Three status lamps in a row, 15 mm apart, and a WLAN aerial must show through the metal front of an outdoor inverter without letting rain in. The front is 1.5 mm thick and has a round-ended window of 44 × 10 mm; measured from the window's centre and the front's inner face, the lamp board, 74 × 38 × 1.6 mm, lies parallel with its near side 8 mm behind, and two 2.2 × 6.5 mm tapping screws come through it from the back, 32 mm to either side. This part also carries that board, at −20 to 50 °C, and 100,000 are needed a year.

One part has to be window, seal and bracket. Clear polycarbonate passes light and radio, is tough enough for an exposed front, and takes tapping screws. It must be a UV-stabilised grade, or the sun turns it yellow and brittle. At 100,000 a year it is injection moulded in a plain two-part mould.

A tongue of 43.7 × 9.7 mm fills the window with 0.15 mm of play a side. It is 1.5 mm high, as thick as the sheet, so it ends flush outside and leaves no pocket for water.

Behind it a plate of 74 × 22 × 2 mm is bonded to the inside of the front. It laps the window by 6 mm above and below and by 15 mm at the ends, which gives the bond a wide path against water.

Two bosses 6 mm high bring the board to its 8 mm. Each screw passes 1.6 mm of board and bites up to 4.9 mm into a 1.9 mm pilot hole. The holes stop at the plate, so the screws open no leak.

CAD program (FreeCAD, mm):

```python
"""Lamp lens."""

import math

import FreeCAD as App
import Part
from FreeCAD import Vector

DRAFT = 0.5
COVER_T = 1.5
LENS_WINDOW = (44, 10)
LENS_PLATE = (74, 22, 2)
LENS_BOSSES = [(-32, 0), (32, 0)]
LENS_BOSS_H = 6
LENS_PILOT = 1.9
HOLE_PLAY = 0.3
BOARD_R = 3


def slot(length, width):
    r = width / 2
    x = length / 2 - r
    edges = [
        Part.LineSegment(Vector(-x, -r, 0), Vector(x, -r, 0)).toShape(),
        Part.Arc(Vector(x, -r, 0), Vector(x + r, 0, 0), Vector(x, r, 0)).toShape(),
        Part.LineSegment(Vector(x, r, 0), Vector(-x, r, 0)).toShape(),
        Part.Arc(Vector(-x, r, 0), Vector(-x - r, 0, 0), Vector(-x, -r, 0)).toShape(),
    ]
    return Part.Face(Part.Wire(edges))


plate = Part.makeBox(*LENS_PLATE, Vector(-LENS_PLATE[0] / 2, -LENS_PLATE[1] / 2, 0))
corners = [e for e in plate.Edges if e.BoundBox.ZLength > LENS_PLATE[2] / 2]
plate = plate.makeFillet(BOARD_R, corners)

window = slot(LENS_WINDOW[0] - HOLE_PLAY, LENS_WINDOW[1] - HOLE_PLAY)
window = window.extrude(Vector(0, 0, -COVER_T))

boss_top_r = 2.5 - LENS_BOSS_H * math.tan(math.radians(2 * DRAFT))
bosses = [
    Part.makeCone(2.5, boss_top_r, LENS_BOSS_H, Vector(x, y, LENS_PLATE[2]))
    for x, y in LENS_BOSSES
]
pilots = [
    Part.makeCylinder(LENS_PILOT / 2, LENS_BOSS_H, Vector(x, y, LENS_PLATE[2]))
    for x, y in LENS_BOSSES
]

lens = plate.multiFuse([window] + bosses).removeSplitter()
for pilot in pilots:
    lens = lens.cut(pilot)

result = lens
Part.show(result)
```
